Between the two jaws of a gripper, the housing's 11 mm wide slot lies open over the driving wedge. It needs a cover. Datum: centre of the housing's jaw-side face, x along the jaws.

- Flat face: 25 mm wide (y).
- Threads: M2 at (±6, ±8.5), 3.8 mm deep, for M2 x 5 countersunk screws, heads 4.48 mm across.
- The jaws' noses slide 0.2 mm behind the face. Their finger seats begin at x ±10.5 when closed and move outward; user-made fingers fill the space beyond.
- The wedge comes within 0.5 mm of the face.
- During assembly the cover must back the wedge while a screw is tightened into it from the far side; no load at work.
- Nothing may stand proud of it. Dust, no splashing. 3,000 a year.

A flat sheet does the job, laser-cut from 2 mm DC01 steel and blackened against rust.

At 20 mm along the jaws, its edges stay 0.5 mm short of the closed finger seats. At 24 mm across, it stays 0.5 mm inside each edge of the flat face. It spans the 11 mm slot and rests on both sides of it.

The thickness follows from the screws. Countersinks of 4.6 mm over 2.4 mm holes are 1.1 mm deep, which leaves 0.9 mm of metal below them. The heads then lie just under the surface, and about 3 mm of each M2 x 5 screw is left for the thread. The corners have a 0.5 mm radius.

The model, in CadQuery:

```python
"""Jaw plate. z = 0 is its outer, countersunk face; the housing's face, the brief's datum, lies at z = 2, and +z points into the housing."""

import cadquery as cq

PLATE_LENGTH, PLATE_WIDTH, PLATE_THICK, PLATE_RADIUS = 20, 24, 2, 0.5
PLATE_SCREW_X, PLATE_SCREW_Y, PLATE_HOLE, PLATE_SINK = 6, 8.5, 2.4, 4.6


def corners(x, y):
    """The four places of a pattern that is symmetric both ways."""
    return [(x, y), (-x, y), (-x, -y), (x, -y)]


plate = (
    cq.Workplane("XY")
    .box(PLATE_LENGTH, PLATE_WIDTH, PLATE_THICK, centered=(True, True, False))
    .edges("|Z")
    .fillet(PLATE_RADIUS)
    .faces("<Z")
    .workplane(origin=(0, 0, 0))
    .pushPoints(corners(PLATE_SCREW_X, PLATE_SCREW_Y))
    .cskHole(PLATE_HOLE, PLATE_SINK, 90)
)

result = plate
```
